- Third driven wheel of a servo's gear train, loaded with 0.69 N m at stall at low speed (227 rpm).
- Datum: its underside, z up.
- Meshes with a hardened pinion of 10 teeth, module 0.4, 20 degrees, shift +0.45, 9 mm away, z -0.65 to 2.4. Reduction 3.5.
- Turns as one with a steel pinion below it: 11 teeth, module 0.5, shift +0.5, 6.9 mm across, end turned down to 5.9 mm. That pinion carries the bearing.
- Above, on the axis, a fixed boss 8.2 mm across comes down to z 1.8. A bush in it, 3.2 mm across at its tip, ends at z 1.55.
- Other gears' teeth turn below z -0.65. The output gear's shaft, 7 mm across and 11.25 mm away, rises past this wheel. Beside the wheel, the fixed housing comes to 7.5 mm from the axis.
- Greased. Yearly need: 100,000.

The teeth carry 0.69 N m / 7 mm = 99 N against a hardened pinion, so this wheel is case-hardened 16MnCr5 too. It has 35 teeth with a shift of -0.45, and a 2.4 mm face that lies within the pinion's length.

The fixed boss comes down to z 1.8, below the top of that face. The wheel is therefore dished from above: 9.5 mm across and 1.15 mm deep. That leaves 0.65 mm round the boss, and about 1.6 mm of rim under the teeth.

The remaining web is 1.25 mm thick. Its hole has the lower pinion's tooth form and bears on the flanks only. The pinion's teeth pass through and are staked over inside the dish, 0.15 mm high, which leaves 0.15 mm to the bush. A countersink on the underside helps them enter.

The blank is turned and broached, the teeth are hobbed, and hardening follows.

The model, in CadQuery:

```python
"""Wheel 3."""

import math
import cadquery as cq

BOTTOM_H = 5.5
SHELL_H = 15
SKIN = 0.8
LEAD_IN = 0.3


class Mesh:
    def __init__(self, module, pinion, wheel, shift, face, backlash):
        self.module, self.pinion, self.wheel = module, pinion, wheel
        self.shift, self.face, self.backlash = shift, face, backlash


class Form:
    def __init__(self, module, teeth, shift, thinned):
        self.module, self.teeth, self.shift, self.thinned = module, teeth, shift, thinned


MESH_0 = Mesh(0.3, 9, 47, 0.4, 1, 0.08)
MESH_1 = Mesh(0.3, 11, 49, 0.45, 1.8, 0.05)
MESH_2 = Mesh(0.4, 10, 35, 0.45, 2.4, 0.04)  # gear 2 to gear 3
MESH_3 = Mesh(0.5, 11, 34, 0.5, 4, 0.04)  # gear 3 to the output
PRESSURE_ANGLE, PINION_THINNED, ROOT_ROUND = 20, 0.02, 0.3  # the wheels take the rest of the backlash; ROOT_ROUND is in modules
END_PLAY = 0.15
THRUST_PLAY = 0.05
GEAR_GAP = 0.55
OUTPUT_GAP = 0.65
STUB_3 = 5.9
FLANK_PRESS, STUB_PLAY = 0.01, 0.04  # a stub is tight on its flanks and free on tips and roots
STAKE_H = 0.15
DISH_D = 9.5  # wheel 3 is dished round the boss of the long bush
BUSH_L = 2
LONG_BUSH_L = 3
RELIEF_H = 1.1
MOTOR_SEAT_H = 0.4
CASE_SCREW = (2, 30, 3.3, 1.5)
Z_BOTTOM = CASE_SCREW[3] - RELIEF_H
Z_SHELL = Z_BOTTOM + BOTTOM_H
Z_DECK = Z_SHELL + SHELL_H
Z_MOTOR = Z_DECK + MOTOR_SEAT_H
Z_LOWER_BUSH = Z_MOTOR + SKIN
Z_GEAR_1 = Z_LOWER_BUSH + BUSH_L + END_PLAY - THRUST_PLAY
Z_GEAR_2 = Z_GEAR_1 + MESH_0.face + GEAR_GAP
Z_GEAR_3 = Z_GEAR_2 + MESH_1.face + GEAR_GAP
Z_HAT = Z_GEAR_3 + MESH_3.face
Z_WHEEL_3 = Z_HAT + OUTPUT_GAP
Z_TRAIN_TOP = Z_WHEEL_3 + MESH_2.face
Z_UPPER_BUSH = Z_TRAIN_TOP + END_PLAY + BUSH_L
WEB_3 = Z_UPPER_BUSH - LONG_BUSH_L - END_PLAY - STAKE_H - Z_WHEEL_3


def tip_d(form):
    return form.module * (form.teeth + 2 + 2 * form.shift)


def root_d(form):
    return form.module * (form.teeth - 2.5 + 2 * form.shift)


def pinion_form(mesh, thinned=PINION_THINNED):
    return Form(mesh.module, mesh.pinion, mesh.shift, thinned)


def wheel_form(mesh):
    return Form(mesh.module, mesh.wheel, -mesh.shift, mesh.backlash - PINION_THINNED)


def polar(r, angle):
    return r * math.cos(angle), r * math.sin(angle)


def spur(form, across=None, root_play=0):
    """Outline of an involute gear with round roots and a tooth on +x; across cuts the tips back to that diameter."""
    alpha, pitch_r = math.radians(PRESSURE_ANGLE), form.module * form.teeth / 2
    base_r, root_r = pitch_r * math.cos(alpha), (root_d(form) + root_play) / 2
    tip_r = (across or tip_d(form)) / 2
    thickness = form.module * (math.pi / 2 + 2 * form.shift * math.tan(alpha)) - form.thinned

    def half(r):
        roll = math.acos(min(base_r / r, 1))
        return thickness / (2 * pitch_r) + (math.tan(alpha) - alpha) - (math.tan(roll) - roll)

    foot_r, pitch = root_d(form) / 2 + ROOT_ROUND * form.module, 2 * math.pi / form.teeth
    mid_r = (foot_r + tip_r) / 2
    outline = cq.Workplane("XY").moveTo(*polar(foot_r, -half(foot_r)))
    for k in range(form.teeth):
        a = k * pitch
        outline = (
            outline
            .threePointArc(polar(mid_r, a - half(mid_r)), polar(tip_r, a - half(tip_r)))
            .threePointArc(polar(tip_r, a), polar(tip_r, a + half(tip_r)))
            .threePointArc(polar(mid_r, a + half(mid_r)), polar(foot_r, a + half(foot_r)))
            .threePointArc(polar(root_r, a + pitch / 2), polar(foot_r, a + pitch - half(foot_r)))
        )
    return outline.close()


def countersink(across):
    """A 90 degree lead-in, across wide at z = 0, that narrows along z."""
    r = across / 2
    return cq.Workplane("XZ").polyline([(0, 0), (r, 0), (0, r)]).close().revolve(360, (0, 0, 0), (0, 1, 0))


def stub_hole(mesh, stub_d):
    """The broached hole that takes a pinion's turned-down teeth. It touches only their flanks, so the pinion's bore stays open."""
    return spur(pinion_form(mesh, PINION_THINNED + FLANK_PRESS), across=stub_d + STUB_PLAY, root_play=STUB_PLAY)


def stub_mouth(mesh):
    return root_d(pinion_form(mesh)) + 2 * LEAD_IN


result = (
    spur(wheel_form(MESH_2)).extrude(MESH_2.face)
    .cut(stub_hole(MESH_3, STUB_3).extrude(MESH_2.face))
    .cut(cq.Workplane("XY", origin=(0, 0, WEB_3)).circle(DISH_D / 2).extrude(MESH_2.face))
    .cut(countersink(stub_mouth(MESH_3)))
)
```
